Rear wall of a 350 mm square vacuum chamber, 60 a year. Positions (x, y) are from the middle of its inner face, seen from the door.

- Chamber walls: 6061, 25 thick, ending 2 mm behind the inner face.
- Aluminium port tubes, ending flush inside: 44.5 x 38 at (0, -130); 20 x 16 at (-135, -100), (150, -10), (150, -90).
- Strainer over the large port: vented M4 screws 34 either side.
- Live rod in a 31.7 mm insulator at (-110, 79); a 40 x 3 ring seals under its outer flange.
- Inside, M5 studs, bored through, in blind stand-offs up to 30 mm wide for bus bars: (-110, -73), (-110, 3), (110, -121), (110, -45), (110, 31).
- Outside: matcher, M6 at x = -149 and 35, y = 52 and 152; earth, M6 at (90, -170); thermostat, M4 at (165, 130).
- Load: 0.101 MPa from outside. No leaks, no trapped gas.

Air presses on this wall with 350² x 0.101 = 12.4 kN, and it carries threads on both faces. I make it 25 mm thick: every thread is blind, and the deepest, drilled 15 mm, still leaves 10 mm of metal.

It is milled from 6061 plate, which welds to the walls and tubes. A spigot 349.8 square and 2 high centres it in the box. Its edge has a 1.5 mm bevel for the root of the bead, which runs on the vacuum side so that no gap there holds gas.

A thin tube would melt before a 25 mm wall is hot. So a groove 4 wide and 3 deep round each port, on the vacuum side, leaves a lip about 3 mm thick, close to the tubes' own 2 to 3.25 mm.

The rod's insulator passes through a 32 mm hole. The groove round it outside is 2.3 deep and squeezes the 3 mm ring by 23%.

Plain M5 holes inside would trap gas: the bore of each stud leads only into the blind hole of its stand-off. So each of the five has a recess 7 wide and 1 deep at its mouth and, from there, a groove 1 wide and 1 deep in the inner face to 18 mm from the hole's middle, 3 mm past the rim of the widest stand-off. The air must also get past the stud's thread, which is 0.5 deep: I ask the studs' designer for a flat 0.7 deep along the whole thread of each. It opens into the recess whichever way the stud is turned.

CAD program (CadQuery, mm):

```python
"""Chamber back. Its outer face is z = 0; its inner face, toward the vacuum, is z = 25."""

import cadquery as cq

BOTH = (-1, 1)
PITCH = {3: 0.5, 4: 0.7, 5: 0.8, 6: 1, 8: 1.25, 10: 1.5}
KF = {16: (30, 17.2, 20, 16), 25: (40, 26.2, 28, 24), 40: (55, 41.2, 44.5, 38)}  # ISO 2861: outside, recess, tube, bore
CHAMBER_X = -24
CHAMBER_Z = 956
BORE = 350
WALL = 25
SHELL = BORE + 2 * WALL
REBATE = 2
REBATE_PLAY = 0.1
CORNER_BEVEL = 1.5
PUMP_PORT, VENT_PORT, GAUGE_PORT, SWITCH_PORT = (0, -130), (-135, -100), (150, -10), (150, -90)
STUB_PLAY = 0.1
WELD_MOATS = {size: (KF[size][2] + 6, 4, 3) for size in KF}  # bore, width, depth: on the vacuum side they leave a lip about 3 thick round the stub
SCREEN_HOLES = 68
CHAMBER_EARTH_AT = (90, -170)
THERMOSTAT_AT = (165, 130)
LEVEL_PITCH, WORK_GAP = 76, 48
TRAY_ZS = [-151 + k * LEVEL_PITCH for k in range(4)]
ELECTRODE_ZS = [z + WORK_GAP for z in TRAY_ZS]
BUS_X = 110
BUS_MOUNT_ZS = [30 + k * LEVEL_PITCH for k in range(3)]
*INSULATOR_AT, FEED_AT = [(-BUS_X, ELECTRODE_ZS[0] + z) for z in BUS_MOUNT_ZS]
SPACER_AT = [(BUS_X, TRAY_ZS[0] + z) for z in BUS_MOUNT_ZS]
STANDOFF_VENT = (7, 1, 18, 1)  # recess at the hole's mouth, width of the groove, its reach from the hole's middle, depth of both
FEED_HOLE = 32
WALL_GROOVE = (40, 4, 2.3)
CAPACITOR_X = 85
CAPACITOR_Z = 52
MATCH_X, MATCH_Z = CHAMBER_X + FEED_AT[0] + CAPACITOR_X, CHAMBER_Z + FEED_AT[1] - CAPACITOR_Z
MATCH_SCREWS = [(x, z) for x in (-124, 60) for z in (25, 125)]


def drill(body, d, depth, mouths, z=0):
    """Round holes from height z; a negative depth goes down."""
    return body.cut(cq.Workplane("XY", origin=(0, 0, z)).pushPoints(mouths).circle(d / 2).extrude(depth))


def tap(body, d, depth, mouths, inside=False):
    """Blind tapped holes, drilled three pitches deeper than the thread."""
    z, way = (WALL, -1) if inside else (0, 1)
    body = drill(body, d, way * depth, mouths, z)
    return drill(body, round(d - PITCH[d], 1), way * (depth + 3 * PITCH[d]), mouths, z)


def groove(body, bore, width, depth, middles, z=0):
    """Ring grooves, for a face seal or round the weld lip of a port."""
    ring = (
        cq.Workplane("XY", origin=(0, 0, z))
        .pushPoints(middles)
        .circle(bore / 2 + width)
        .circle(bore / 2)
        .extrude(depth)
    )
    return body.cut(ring)


def stub_port(body, size, middles):
    """Bores through the rear wall for KF stubs, each with its weld lip on the vacuum side."""
    body = drill(body, KF[size][2] + STUB_PLAY, WALL, middles)
    bore, width, depth = WELD_MOATS[size]
    return groove(body, bore, width, -depth, middles, WALL)


def vent(body, middles):
    """Lets the air out of the holes under the stand-offs, past a flat on each stud."""
    recess, width, reach, depth = STANDOFF_VENT
    body = drill(body, recess, -depth, middles, WALL)
    ways = [(x, y + reach / 2) for x, y in middles]
    return body.cut(cq.Workplane("XY", origin=(0, 0, WALL)).pushPoints(ways).rect(width, reach).extrude(-depth))


plug = (
    cq.Workplane("XY")
    .rect(BORE - 2 * REBATE_PLAY, BORE - 2 * REBATE_PLAY)
    .extrude(WALL)
    .edges("|Z")
    .fillet(6)
    .faces(">Z")
    .edges()
    .chamfer(CORNER_BEVEL)
)
back = cq.Workplane("XY").rect(SHELL, SHELL).extrude(WALL - REBATE).union(plug)
back = stub_port(back, 40, [PUMP_PORT])
back = stub_port(back, 16, [VENT_PORT, GAUGE_PORT, SWITCH_PORT])
back = drill(back, FEED_HOLE, WALL, [FEED_AT])
back = groove(back, *WALL_GROOVE, [FEED_AT])
back = tap(back, 5, 10, INSULATOR_AT + SPACER_AT, inside=True)
back = vent(back, INSULATOR_AT + SPACER_AT)
back = tap(back, 4, 10, [(PUMP_PORT[0] + s * SCREEN_HOLES / 2, PUMP_PORT[1]) for s in BOTH], inside=True)
back = tap(back, 6, 12, [(MATCH_X + x - CHAMBER_X, MATCH_Z + z - CHAMBER_Z) for x, z in MATCH_SCREWS] + [CHAMBER_EARTH_AT])
back = tap(back, 4, 8, [THERMOSTAT_AT])

result = back
```
